The last tapered bearing on each crank of our reducer is set by feel: its cup is pressed in until the crank has the right drag. Something must then fill the space left between the cup and its retaining ring, nominally 0.5 mm.

The cup sits in a bore of 31.98 mm. Its back face runs from 26.1 mm inside diameter to the bore, with a 0.3 mm broken edge. The retaining ring beyond it has an inside diameter of about 29 mm. The crank, 15 mm across at most, passes through the middle.

Under the worst torque the cup pushes back with about 2.7 kN. The filler must drop in by hand after the cup is set, and assembly picks the thickness that fits. We use 6,000 a year, in grease.

The filler is a flat shim, kept in ground thicknesses round 0.5 mm. It is stamped from hard spring-steel strip, tumbled, and ground on its faces to grade, so the cup cannot creep back from its setting.

The outside is 31.8 mm. That leaves about 0.1 mm all round in the bore, so it drops in by hand and still lies centred. The inside is 27 mm, just wider than the cup's opening, so nothing overhangs the rollers.

The bearing area inside the cup's broken edge is π / 4 × (31.4² - 27²), about 200 mm². A push of 2.7 kN makes 13 MPa, far below what hard strip takes. The retaining ring reaches in to 29 mm and backs the outer part of the shim.

CAD program (CadQuery, mm):

```python
"""Crank shim."""

import cadquery as cq

STRIP_T = 0.5  # nominal; the ground grades lie round it
TAPER_OD = 32
CRANK_SHIM_BORE = 27
SHIM_PLAY = 0.1
CRANK_SHIM_D = TAPER_OD - 2 * SHIM_PLAY
outer = CRANK_SHIM_D
bore = CRANK_SHIM_BORE

result = cq.Workplane("XY").circle(outer / 2).circle(bore / 2).extrude(STRIP_T)
```
